A fanless outdoor power supply keeps its electronics in a metal tray. This part closes the tray and carries off much of the heat.

- Datum: joint face; x from its middle, y upward from 2 mm above the outer face of the tray's lower wall.
- M4 threads in the tray at (±139; 104, 195, 292, 386), (-139, 24), (139, 8), (-63.5, 0 and 63.5; 393.5), (-103.5, -22 and 46.5; 10), (-56.75, 198) and (-18.75, 105). Screw washers are 9 mm across. The three screws at y = 10 and the two in the middle stand inside the gasket's ring, so theirs are sealing washers.
- Four M5 screws come through the tray at (±137.5; 219, 345) and end 7 mm past the joint.
- A gasket in the tray needs a flat face; metal must touch metal there for earthing.
- Fifteen transistors, 111 W in all, press on the inside through soft pads between x = ±116.
- Room: 291.5 mm between side rails, y from -10 to 399, 11 mm outward, where the rails end.
- Still air, -40 to +50 °C, IP65.
- 20,000 a year.

The cover has to conduct heat, seal and earth, so one aluminium A380 die casting does all three. Its 3 mm plate is 290 × 400 mm. The joint land is milled flat for the gasket and kept free of powder; a conversion coat guards the bare metal.

Nineteen fins stand 8 mm out and run upright, with the rising air. They are 2 mm thick at the tip, with 2° of draft. They stop short of the top and bottom screw rows. The two middle screws fall between fins, where the narrower gap of 9.9 mm passes a 9 mm washer. These screws hold the plate against the push of the pads.

The eighteen M4 screws pass plain 4.5 mm holes. A 3 mm plate is too thin for the M5 threads, so four 11 mm bosses bring the metal there to 7.5 mm, one and a half times the screw's diameter.

The part in FreeCAD (millimetres):

```python
"""Cover. The joint face lies at z = 11, and the fins point down to z = 0."""

from math import radians, tan

import FreeCAD as App
import Part
from FreeCAD import Vector

FACE = -2  # the plate's lower edge
SEAM = 11
TRAY_END = 386
WALL = 3
DRAFT = 1.5
FIN = 2
FIN_X = [0, *(side * x for x in (12.5, 25, 37.5, 50, 63.5, 77, 90.5, 104, 117.5) for side in (-1, 1))]
EDGE_SCREWS = [(x, y) for x in (-137.5, 137.5) for y in (219, 345)]
FLANGE_SCREWS = [(x, y) for x in (-139, 139) for y in (104, 195, 292, 386)] + [(-139, 24), (139, 8)]
REAR_SCREWS = [(x, 393.5) for x in (-63.5, 0, 63.5)]
FRONT_SCREWS = [(x, 10) for x in (-103.5, -22, 46.5)]
FIELD_SCREWS = [(-56.75, 198), (-18.75, 105)]
COVER_SCREWS = FLANGE_SCREWS + REAR_SCREWS + FRONT_SCREWS + FIELD_SCREWS
COVER_X = 145
COVER_END = 398


def block(x0, x1, y0, y1, top, foot, radius=0.8, taper=DRAFT):
    """An upright bar with draft from its foot; the sizes hold at its top."""
    grow = (top - foot) * tan(radians(taper))
    # a wedge narrows along its own y, so it is made lying down and then stood up
    bar = Part.makeWedge(
        x0 - grow, foot, -y1 - grow, -y1, x0,
        x1 + grow, top, -y0 + grow, -y0, x1,
    )
    bar.rotate(Vector(0, 0, 0), Vector(1, 0, 0), 90)
    corners = [e for e in bar.Edges if abs(e.Vertexes[0].Z - e.Vertexes[-1].Z) > 0.001]
    return bar.makeFillet(radius, corners)


def posts(places, diameter, top, foot, taper=DRAFT):
    """Round bosses with draft; the diameter holds at their tips."""
    grow = (top - foot) * tan(radians(taper))
    return [
        Part.makeCone(diameter / 2 + grow, diameter / 2, top - foot, Vector(x, y, foot))
        for x, y in places
    ]


def drills(places, diameter):
    """Cylinders that pass through the whole cover."""
    return [Part.makeCylinder(diameter / 2, SEAM + 2, Vector(x, y, -1)) for x, y in places]


COVER_BOSS = 3.5

cover = block(-COVER_X, COVER_X, FACE, COVER_END, WALL, 0, radius=3)
fins = [block(x - FIN / 2, x + FIN / 2, 16, TRAY_END - 1, SEAM, WALL - 1, taper=2) for x in FIN_X]
cover = cover.fuse(fins + posts(EDGE_SCREWS, 11, SEAM - COVER_BOSS, WALL - 1)).removeSplitter()
cover = cover.mirror(Vector(0, 0, SEAM / 2), Vector(0, 0, 1))

cover = cover.cut(drills(COVER_SCREWS, 4.5) + drills(EDGE_SCREWS, 5))

result = cover
Part.show(result)
```
